The pool robot looks ahead through two range sensors in its nose. I need the piece that holds one sensor in its window and finishes the recess around it; 40,000 a year.

Datum: the sensor's axis, at the back of its flange, forward positive. The sensor has a 16 mm barrel reaching 13 mm back and an 18 mm flange, 1.5 mm thick; it is bonded in. The window in the ASA deck is 45.1 x 22.1 mm at the datum, corners 10 mm below and 7 mm above, and widens 1 degree a side forward. Your piece enters from the front and is welded there. The nose's surface lies 17.6 mm ahead at 14 mm below the axis, 13.5 mm ahead at 1 mm above and 3.6 mm ahead at 13 mm above, all at the window's end nearer the robot's middle. Toward the wheel it swells: at 13 mm above, it lies about 6.3 mm ahead over the axis and 8.7 mm ahead 18 mm farther out. Finish flush with it. Water stands on both sides, chlorinated, with sun between swims.

It has to weld to an ASA deck and live in the sun, so it is moulded in ASA too. Water on both sides means no pressure load, and 1.7 mm walls and a 2 mm floor are enough.

The outside is 45.04 x 22.04 mm at the datum and widens forward by the window's own 1 degree. That leaves 0.05 mm a side, close enough to centre the piece for welding, and the taper doubles as mould draft. The taper does not set the depth: the piece could sink 0.05 / tan 1° = 2.9 mm before it touched. The weld is ultrasonic, with energy directors that melt away and are not drawn, and the welder must be set to stop with the front of the floor at the datum. The front edge is cut to the deck's own surface, deep at the bottom and shallow at the top, so it finishes flush. Its upper edge lies about 8 mm ahead of the datum over the sensor and 10 mm ahead 18 mm farther out. Cut along the nose's line at the window's inner end and carried straight across, it would lie about 2.8 mm behind the nose over the sensor and 4.5 mm behind it at that outer point, where it would miss the deck's wall and have nothing to weld to. The price of following the swell is a right and a left piece, 20,000 a year of each.

A 20 mm collar runs 5 mm back from the floor. With the floor it gives the barrel 7 mm of bonded length, where the floor alone would give 2. The bore is 16.06 mm at the front, a close fit that sets the sensor square, and opens by 0.7 degrees toward the back. The flange rests on the recess floor, where the recess is 18.6 mm high and leaves it 0.3 mm above and below. With 2 mm walls the recess would be 18 mm high there, just the flange's own size, and a flange slightly over size would jam before it seated. That is why the walls are 1.7 mm.

The model, in CadQuery, is the right piece, with the control points of its rim taken from the deck's model; the left piece is its mirror image.

```python
"""Holder of the nose sensor, right; the left one is its mirror image. About the middle of its floor; its rim follows the deck's surface."""

import math
import cadquery as cq

# Control points of the deck's surface round the right window, from the datum: distance ahead, then heights over NOSE_X
NOSE_X = (-54, -28, -6, 18, 44, 70)
NOSE_ROWS = (
    (-26, 22, 21, 23, 38, 53, 55),
    (-3, 18, 18, 20, 28, 38, 39),
    (13, 7, 7, 7, 9, 13, 13),
    (18, -14, -14, -14, -14, -14, -14),
    (20, -45, -45, -45, -45, -45, -45))


def slope(degrees):
    return math.tan(math.radians(degrees))


def prism(by, back, front, draft=1):
    """A sensor recess's outline, inset by so much at the floor, drawn from back to front along Y; it widens ahead by its draft."""
    sections = [nose_eye(by - y * slope(draft)).moved(cq.Location((0, 0, -y))) for y in (back, front)]
    return cq.Workplane("XZ").placeSketch(*sections).loft(ruled=True)


def post(at, way, d, length, draft=0):
    """A round post or hole of diameter d at its foot; a negative draft widens it."""
    return cq.Solid.makeCone(d / 2, d / 2 - length * slope(draft), length, cq.Vector(*at), cq.Vector(*way))


def nose_eye(by=0):
    """Outline of a sensor recess in the nose, about its middle."""
    return (
        cq.Sketch()
        .rect(45 - 2 * by, 22 - 2 * by)
        .vertices("<Y").fillet(10 - by)
        .reset()
        .vertices(">Y").fillet(7 - by)
        .reset()
    )


def blend(points, steps=4):
    """Points along the smooth curve that a control polygon steers."""
    past = lambda a, b: tuple(2 * u - v for u, v in zip(a, b))
    p = [past(points[0], points[1]), *points, past(points[-1], points[-2])]
    spans = [(k, i / steps) for k in range(len(points) - 1) for i in range(steps)] + [(len(points) - 2, 1)]
    shares = lambda t: ((1 - t) ** 3, 3 * t ** 3 - 6 * t * t + 4, 3 * t * (1 + t - t * t) + 1, t ** 3)
    return [tuple(sum(w * q[i] for w, q in zip(shares(t), p[k:])) / 6 for i in range(3)) for k, t in spans]


def nose_rim():
    """All that lies behind the deck's surface at the right window."""
    rows = [blend([(x, y, z) for x, z in zip(NOSE_X, heights)]) for y, *heights in NOSE_ROWS]
    points = [[cq.Vector(*p) for p in blend(column)] for column in zip(*rows)]
    surface = cq.Face.makeSplineApprox(points, tol=0.05, minDeg=3, maxDeg=3)
    return cq.Solid.extrudeLinear(surface, cq.Vector(0, -60, 0))


result = (
    prism(-0.02, -2, 22)
    .union(cq.Workplane(obj=post((0, -2, 0), (0, -1, 0), 20, 5, 1)))
    .cut(prism(1.7, 0, 23))      # 18.6 high at the floor, for a flange of 18
    .cut(cq.Workplane(obj=post((0, 0, 0), (0, -1, 0), 16.06, 9, -0.7)))
    .intersect(cq.Workplane(obj=nose_rim()))
)
```
